- Cross member that ties the two sides of a portable cable reel's frame together at mid height in front.
- Datum: y runs back from the frame's front face, z up from the floor. The bar's middle lies at y 15, z 155.
- It ends against two side plates whose inner faces are 300.5 mm apart.
- At each end one M8 x 40 screw comes through the post and the side plate, on the bar's middle line, and reaches 14 mm past the plate.
- In front, a cable roller of 62 mm diameter turns about y -42, z 174. Behind the bar, at its right end, a guard's edge reaches forward to y 36.
- Load: the reel weighs 35 kg and is lifted and set down by one corner; the tether pulls with up to 450 N.
- Damp van, outdoor use. 40 a year.

The bar keeps two tall side frames square, so it needs stiff, square ends more than strength. I saw it from 30 x 30 slotted profile in 6063. A plain tube would need welded plugs to hold the end screws; this section has a 6.8 mm core hole that takes an M8 thread directly.

Each end is tapped 22 mm deep, which leaves room beyond the 14 mm of screw. The saw cut sets the length, 300.48 mm, and the 30 mm face gives the joint its stand against racking.

At 30 mm the bar's upper front edge stays 11 mm clear of the roller. The slots remain open on all four faces. It needs no drilling along its length and no coating, so saw and tap are the only work.

CAD program (build123d, mm):

```python
"""Knee bar, drawn lying along z from its left end, with its middle line on the z axis; here x runs to the frame's back and y up."""

import math
from build123d import *

UP = (0, 0, 1)
DOWN = (0, 0, -1)
CUT = Mode.SUBTRACT


def sin(degrees):
    return math.sin(math.radians(degrees))


def cos(degrees):
    return math.cos(math.radians(degrees))


def tan(degrees):
    return math.tan(math.radians(degrees))


def ring_of(radius, count, start=0):
    return [(radius * cos(start + k * 360 / count), radius * sin(start + k * 360 / count)) for k in range(count)]


BAR, SLOT_W, SLOT_LIP, SLOT_DEPTH, SLOT_ROOM, BAR_BORE = 30, 8.2, 2.2, 9, 16.5, 6.8  # 30 x 30 profile, slot 8
REEL_W = 370
INNER_X = REEL_W / 2 - BAR
PLATE_T = 4.76
PLATE_X = INNER_X - PLATE_T


def at(point, way=UP, x=None):
    """A place whose z axis points along way."""
    return Location(Plane(origin=point, z_dir=way, x_dir=x))


def outline(corners):
    """A polygon; a third number rounds that corner."""
    with BuildSketch(mode=Mode.PRIVATE) as sketch:
        with BuildLine():
            Polyline(*[c[:2] for c in corners], close=True)
        make_face()
        for u, v, radius in [c for c in corners if len(c) > 2]:
            fillet(sketch.vertices().sort_by_distance((u, v, 0))[0], radius)
    return sketch.sketch


def discs(d, points=((0, 0),)):
    with BuildSketch(mode=Mode.PRIVATE) as sketch:
        with Locations(*points):
            Circle(d / 2)
    return sketch.sketch


def pad(sketch, axis, start, end, mode=Mode.ADD):
    """Extrudes a sketch along "x" (it lies in y, z), "y" (in x, z) or "z" (in x, y)."""
    low, high = sorted((start, end))
    plane = {"x": Plane.YZ.offset(low), "y": Plane.XZ.offset(-high), "z": Plane.XY.offset(low)}[axis]
    extrude([plane * face for face in sketch.faces()], amount=high - low, dir=plane.z_dir, mode=mode)


def revolved(profile):
    """A solid of revolution about z from corners (diameter, z); a third number chamfers that corner."""
    corners, points = [Vector(c[0] / 2, 0, c[1]) for c in profile], []
    for k, (corner, given) in enumerate(zip(corners, profile)):
        beside = (corners[k - 1], corners[(k + 1) % len(corners)])
        points += [corner + (other - corner).normalized() * given[2] for other in beside] if len(given) > 2 and given[2] else [corner]
    return Solid.revolve(Face(Wire.make_polygon(points)), 360, Axis.Z)


def holes(points, way, *steps, lead=0, point=False):
    """Holes into a face that looks along way, in steps of (diameter, depth); lead chamfers the mouth, point leaves the drill's cone."""
    profile, top = [(0, 0)] + [(steps[0][0] + 2 * lead, 0)] * bool(lead), lead
    for d, depth in steps:
        profile, top = profile + [(d, -top), (d, -depth)], depth
    tool = revolved(profile + [(0, -top - point * steps[-1][0] / 2 / tan(59))])
    add([tool.moved(at(p, way)) for p in points], mode=CUT)


def bar_section(closed=False):
    """Corners and hollows of the slotted profile; closed: without the slot in its -v face."""
    half, floor = BAR / 2, BAR / 2 - SLOT_DEPTH
    room = [(-SLOT_ROOM / 2, half - SLOT_LIP), (-SLOT_ROOM / 2, floor + 4), (4 - SLOT_ROOM / 2, floor), (SLOT_ROOM / 2 - 4, floor), (SLOT_ROOM / 2, floor + 4), (SLOT_ROOM / 2, half - SLOT_LIP)]
    slot = [(-SLOT_W / 2, half), (-SLOT_W / 2, half - SLOT_LIP), *room, (SLOT_W / 2, half - SLOT_LIP), (SLOT_W / 2, half)]
    corners, hollows = [], [ring_of(BAR_BORE / 2, 24)]
    for k in range(4):
        def turned(points):
            return [(round(u * cos(90 * k) + v * sin(90 * k), 6), round(v * cos(90 * k) - u * sin(90 * k), 6)) for u, v in points]
        shut = closed and k == 2
        corners += turned([(1 - half, half)] + slot * (not shut) + [(half - 1, half)])
        hollows += [turned(room)] * shut
    return corners, hollows


def bar(length, start=0, end=0, closed=False, foot=0):
    """Profile along z, from foot to length; start and end tilt those cuts about x."""
    corners, hollows = bar_section(closed)
    section = outline(corners) - discs(BAR_BORE) - [outline(h) for h in hollows[1:]]
    pad(section, "z", -BAR, length + BAR)
    pad(outline([(-BAR, foot - BAR * tan(start)), (BAR, foot + BAR * tan(start)), (BAR, length + BAR * tan(end)), (-BAR, length - BAR * tan(end))]), "x", -BAR, BAR, Mode.INTERSECT)


def tapped_ends(*ends):
    for z in ends:
        holes([(0, 0, z)], UP if z else DOWN, (8, 22))


with BuildPart() as cross:
    bar(2 * PLATE_X)
    tapped_ends(0, 2 * PLATE_X)

result = cross.part
```
